- The plate that rides on the lift guides and carries two forward arms with a pipetting head.
- Datum: bottom centre of the front face, z up.
- Behind: four guide blocks at x ±37.5, z 31 and 107, each with M4 threads 5.5 mm deep on a 26 mm square.
- Also behind: a nut lug, 39 mm wide and 25.4 mm high, with M5 threads at x ±14.5, z 6.7 and 18.7. Its lift screw's axis is 26.7 mm behind the datum face.
- Sides: the arms' inner faces are 111 mm apart.
- In front: a fixed sheet panel, 4.5 mm away.
- Above: a fixed shelf at z 141, which ends the upward travel of 3 mm.
- Load: 1000 N upward, 78 mm in front of the plate.
- Yearly need: 300.

Everything here meets in one flat plate, 111 x 138 x 12.7 mm, milled from 6061-T6 and anodised. The guide blocks sit 76 mm apart in height and turn the head's overhang into about 690 N each.

All screws from the front are counterbored: 5 mm deep for the M4 into the guide blocks, 6 mm for the M5 into the lug. An M5 head left proud would hit the panel 4.5 mm away. The M4 screws then reach 4.3 mm into the blocks' 5.5 mm threads.

The arms screw onto the side edges with three M6 a side, at z 8, 56 and 76. These holes run 16 mm inward and cross the outer column of M4 screws, so their heights are chosen to pass below the lowest row, at z 18, or between the rows at z 44 and 94. The plain top edge is the upper stop.

CAD program (build123d, mm):

```python
"""Saddle."""

from build123d import *

PLATE = 12.7
PITCH = {3: 0.5, 4: 0.7, 5: 0.8, 6: 1, 8: 1}
CLEARANCE = {3: 3.4, 4: 4.5, 5: 5.5, 6: 6.6}
CAP_HEAD = {3: 5.5, 4: 7, 5: 8.5, 6: 10}
SIDES = (-1, 1)
BASE_W = 270
BASE_FRONT = -125
BASE_BACK = 237
FOOT_H = 10
BASE_H = 51
BASE_WALL = 7
BASE_TOP = FOOT_H + BASE_H
FEET = [(s * (BASE_W / 2 - 23), y) for s in SIDES for y in (BASE_FRONT + 23, BASE_BACK - 23)]
NEST_PITCH = 160
NESTS = [(k - 1.5) * NEST_PITCH for k in range(4)]
DECK_X, DECK_Z = -NESTS[1], 65
DECK_RAIL_H = 9.5
DECK_GUIDE_H = 16
DECK_BLOCK_X = 55
SEAT_Z = DECK_Z - DECK_GUIDE_H
CHANNEL_Z = DECK_Z - DECK_RAIL_H - 1
MODULE = 1
TEETH = 18
PINION_Y = 33
PINION_R = MODULE * TEETH / 2
RACK_H = 9.525
INSIDE = 187
HEIGHT = 676
PANEL_Y = 72
BACK_Y = 205
CHIN_Y = -90
CHIN_Z = 409
LEAN = 6
BEZEL_T = 6
SLOT_X = 59.5
CHEEK_X, BAY_W = (INSIDE - PLATE) / 2, INSIDE - 2 * PLATE
SADDLE_Y, SADDLE_H, LIFT_GUIDE_H = 78, 138, 28
UPRIGHT_Y = SADDLE_Y + PLATE + LIFT_GUIDE_H
BAY_Y, SCREW_Y = UPRIGHT_Y + PLATE, UPRIGHT_Y - LIFT_GUIDE_H / 2
LIFT_UP, LIFT_DOWN, RAIL_X, RAIL_L = 3, 108, 37.5, 280
NUT_FLANGE = 5
NUT_HOLES = 18
NEMA23_HOLES = 47.14
NEMA17_HOLES = 31
NUT_BLOCK_H = 25.4
FLOOR_Z = 360.5
FLOOR_T = 6.35
ARM_Z = FLOOR_Z + FLOOR_T
ARM_T = 7.94
SHROUD_Y = -68.5
BETWEEN_ARMS = 2 * SLOT_X - ARM_T
SHELF_Z, BEARING_Z = ARM_Z + SADDLE_H + LIFT_UP, ARM_Z - LIFT_DOWN
HEAD_D = 94
HEAD_H = 65.3
SEAT_GAP = 0.2
HEAD_Z = FLOOR_Z - SEAT_GAP - HEAD_H
CAM_X = 75
CAM_DROP = 8.5
CAM_L = 41
CLAMP_L = 32
CAM_Z = FLOOR_Z - CAM_DROP
CLAMPS_Y = [(CLAMP_L - HEAD_D) / 2 + k * (CLAMP_L + CAM_L) for k in (0, 1)]
STROKE, BLOW_OUT, EJECT, DRAWN = 31, 1.5, 4.5, 11
SINK, RISE = DRAWN + BLOW_OUT + EJECT, STROKE - DRAWN
BORE_L = 44
SEAL_PLATE_T, PISTON_PLATE_T, DRIVE_PLATE_T = 3, 4, 4.5
PISTON_PLATE_Z = HEAD_Z + BORE_L + SEAL_PLATE_T + SINK
RAM_H = 67
RAM_Z = PISTON_PLATE_Z + PISTON_PLATE_T + DRIVE_PLATE_T
BRIDGE_Z = RAM_Z + RAM_H + RISE
BOARD_X = 13
BOARD_Z = 135
SPACER_L = 30
BOARD_HOLES = [(a * 60, b * 45) for a in SIDES for b in SIDES]
SUPPLY_X = 15
SUPPLY_Z = 365
SUPPLY_SINK = 3.7
DOWN = (0, 0, -1)
FRONT = (0, -1, 0)
REAR = (0, 1, 0)
RACK = Pos(DECK_X, PINION_Y + PINION_R, DECK_Z - RACK_H)
SHELF = Pos(0, SCREW_Y, SHELF_Z)
NUT_BLOCK = Pos(0, SCREW_Y, ARM_Z)
SADDLE = Pos(0, SADDLE_Y, ARM_Z)
BRIDGE = Pos(0, 0, BRIDGE_Z)
RAM = Pos(0, 0, RAM_Z)
CLAMPS = [Pos(s * CAM_X, y, CAM_Z) * Rot(0, 0, 90 - 90 * s) for s in SIDES for y in CLAMPS_Y]
SEAL_PLATE = Pos(0, 0, HEAD_Z + BORE_L)
DRIVE_PLATE = Pos(0, 0, PISTON_PLATE_Z + PISTON_PLATE_T)
BEZEL = Pos(0, CHIN_Y, CHIN_Z) * Rot(90 - LEAN, 0, 0)
BOARD = Plane((BOARD_X, BAY_Y + SPACER_L, BOARD_Z), (-1, 0, 0), REAR).location
LIFT_MOTOR = SHELF * Pos(0, 0, PLATE)
PLUNGER_MOTOR = BRIDGE * Pos(0, 0, PLATE)
LEAD_NUTS = [NUT_BLOCK * Pos(0, 0, NUT_BLOCK_H), RAM * Pos(0, 0, RAM_H)]


def facing(way, x, y, z):
    return Plane((x, y, z), z_dir=way).location


def square(a, b=None):
    return [(i * a / 2, j * (b or a) / 2) for i in SIDES for j in SIDES]


LIFT_BLOCKS = [(s * RAIL_X, ARM_Z + z) for s in SIDES for z in (31, SADDLE_H - 31)]
DECK_BLOCK_HOLES, LIFT_BLOCK_HOLES, SUPPLY_HOLES = square(20, 45), square(26), (-39, 39)
RAIL_HOLES = [20 + 60 * k for k in range(5)]
DECK_RAIL_HOLES = [(120 * k - 300, s * 11.5) for k in range(6) for s in SIDES]
EARTH = facing(REAR, 0, BAY_Y, 225)
CEILING = BASE_TOP - BASE_WALL
SCREWS = {
    "Foot screw": ("ISO4762", 5, 16, [facing(DOWN, x, y, 6) for x, y in FEET]),
    "Deck motor screw": ("ISO10642", 3, 8, [Pos(x, PINION_Y + y, CHANNEL_Z) for x, y in square(NEMA17_HOLES)]),
    "Deck block screw": ("ISO4762", 4, 10, [facing(DOWN, s * DECK_BLOCK_X + x, y, SEAT_Z - 6) for s in SIDES for x, y in DECK_BLOCK_HOLES]),
    "Deck rail screw": ("ISO4762", 4, 12, [facing(DOWN, DECK_X + x, y, DECK_Z - 5) for x, y in DECK_RAIL_HOLES]),
    "Rack screw": ("ISO4762", 3, 12, [RACK * facing(DOWN, 120 * k, 6.5, 3.5) for k in range(-2, 3)]),
    "Frame screw": ("ISO4762", 6, 20, [facing(DOWN, s * CHEEK_X, y, CEILING) for s in SIDES for y in (85, 145, 192)]),
    "Cheek screw": ("ISO4762", 5, 16, [facing((s, 0, 0), s * (INSIDE / 2 - 6), UPRIGHT_Y + PLATE / 2, z) for s in SIDES for z in (85, 230, 400, 490)]),
    "Lift rail screw": ("ISO4762", 4, 18, [facing(FRONT, s * RAIL_X, UPRIGHT_Y - 9.7, SHELF_Z - RAIL_L + z) for s in SIDES for z in RAIL_HOLES]),
    "Bearing block screw": ("ISO4762", 5, 20, [facing(REAR, s * 14.5, BAY_Y, BEARING_Z - PLATE / 2) for s in SIDES]),
    "Shelf screw": ("ISO4762", 6, 25, [Pos(s * x, UPRIGHT_Y + PLATE / 2, SHELF_Z + PLATE) for s in SIDES for x in (38, 58)]),
    "Motor screw": ("ISO4762", 5, 16, [motor * Pos(x, y, 5) for motor in (LIFT_MOTOR, PLUNGER_MOTOR) for x, y in square(NEMA23_HOLES)]),
    "Flange screw": ("ISO4762", 3, 12, [nut * Pos(x, y, NUT_FLANGE) for nut in LEAD_NUTS for x, y in square(NUT_HOLES)]),
    "Saddle screw": ("ISO4762", 4, 12, [facing(FRONT, x + u, SADDLE_Y + 5, z + v) for x, z in LIFT_BLOCKS for u, v in LIFT_BLOCK_HOLES]),
    "Lug screw": ("ISO4762", 5, 16, [facing(FRONT, x, SADDLE_Y + 6, ARM_Z + NUT_BLOCK_H / 2 + z) for x, z in square(29, 12)]),
    "Arm screw": ("ISO4762", 6, 20, [facing((s, 0, 0), s * (SLOT_X + ARM_T / 2), SADDLE_Y + PLATE / 2, ARM_Z + z) for s in SIDES for z in (8, 56, 76)]),
    "Bridge screw": ("ISO4762", 5, 16, [facing((s, 0, 0), s * (SLOT_X + ARM_T / 2), y, BRIDGE_Z + PLATE / 2) for s in SIDES for y in (-42, 42)]),
    "Floor screw": ("ISO10642", 4, 16, [facing(DOWN, s * SLOT_X, y, FLOOR_Z) for s in SIDES for y in (-59, 59)]),
    "Clamp screw": ("ISO4762", 4, 14, [clamp * Pos(6, y, CAM_DROP + FLOOR_T) for clamp in CLAMPS for y in (-7, 7)]),
    "Seal plate screw": ("ISO10642", 3, 10, [SEAL_PLATE * Pos(x, s * 38.3, SEAL_PLATE_T) for s in SIDES for x in (-36, 0, 36)]),
    "Drive plate screw": ("ISO10642", 3, 8, [DRIVE_PLATE * Pos(x, y, DRIVE_PLATE_T) for x, y in square(36, 54) + square(90, 36)]),
    "Shroud screw": ("ISO7380", 3, 8, [facing(FRONT, s * SLOT_X, SHROUD_Y, z) for s in SIDES for z in (420, 445)]),
    "Front panel screw": ("ISO7380", 3, 8, [facing(FRONT, s * CHEEK_X, PANEL_Y, 127 + 125 * k) for s in SIDES for k in range(4)]),
    "Back panel screw": ("ISO7380", 3, 8, [facing(REAR, s * CHEEK_X, BACK_Y, 100 + 265 * k) for s in SIDES for k in range(3)]),
    "Roof screw": ("ISO7380", 3, 8, [Pos(s * CHEEK_X, y, HEIGHT) for s in SIDES for y in (85, 192)]),
    "Bezel screw": ("ISO10642", 3, 10, [BEZEL * Pos(s * 45, 220) for s in SIDES]),
    "Ledge screw": ("ISO7380", 4, 12, [BEZEL * facing(DOWN, s * 45, 20, -BEZEL_T) for s in SIDES]),
    "Cover screw": ("ISO4762", 4, 18, [facing((-s, 0, 0), s * BAY_W / 2, y, z) for s in SIDES for y, z in ((190, 215), (150, 460), (190, 645), (95, 645))]),
    "Supply screw": ("ISO4762", 3, 12, [facing(FRONT, SUPPLY_X, UPRIGHT_Y + SUPPLY_SINK, SUPPLY_Z + z) for z in SUPPLY_HOLES]),
    "Earth stud": ("ISO4762", 4, 25, [EARTH * facing(DOWN, 0, 0, -PLATE)]),
    "Board screw": ("ISO7380", 3, 8, [BOARD * Pos(x, y, 1.6) for x, y in BOARD_HOLES]),
}
ON_Z0 = (Align.CENTER, Align.CENTER, Align.MIN)
CUT = Mode.SUBTRACT


def rounds(d, z0, z1, at=((0, 0),), mode=Mode.ADD):
    with Locations(*at), Locations((0, 0, z0)):
        Cylinder(d / 2, z1 - z0, align=ON_Z0, mode=mode)


def bores(d, z0, z1, at=((0, 0),)):
    rounds(d, z0, z1, at, CUT)


def slabs(w, d, z0, z1, at=((0, 0),), r=0, mode=Mode.ADD):
    with BuildSketch(Plane.XY.offset(z0), mode=Mode.PRIVATE) as plan, Locations(*at):
        RectangleRounded(w, d, r) if r else Rectangle(w, d)
    extrude(plan.sketch, z1 - z0, mode=mode)


def seen_from(origin, places):
    return [origin.inverse() * place for place in places]


def clearance_holes(origin, *names):
    """Through holes for these screws, countersunk or counterbored where the head lies in the piece."""
    for standard, d, length, places in map(SCREWS.get, names):
        places = seen_from(origin, places)
        bores(CLEARANCE[d], -length, 0, places)
        if standard == "ISO4762":
            bores(CAP_HEAD[d] + 1, 0, 6, places)
        if standard == "ISO10642":
            with Locations(*places), Locations((0, 0, -1.12 * d)):
                Cone(0, 1.12 * d, 1.12 * d, align=ON_Z0, mode=CUT)


def tapped_holes(origin, *names, through=False):
    """Threads that run two pitches past these screws, with the tap drill two more."""
    for _, d, length, places in map(SCREWS.get, names):
        bores(d, -length - (PLATE if through else 2 * PITCH[d]), 0, seen_from(origin, places))
        bores(d - PITCH[d], -length - 4 * PITCH[d], 0, seen_from(origin, places))


with BuildPart() as saddle:
    slabs(BETWEEN_ARMS, PLATE, 0, SADDLE_H, [(0, PLATE / 2)])
    clearance_holes(SADDLE, "Saddle screw", "Lug screw")
    tapped_holes(SADDLE, "Arm screw")

result = saddle.part
```
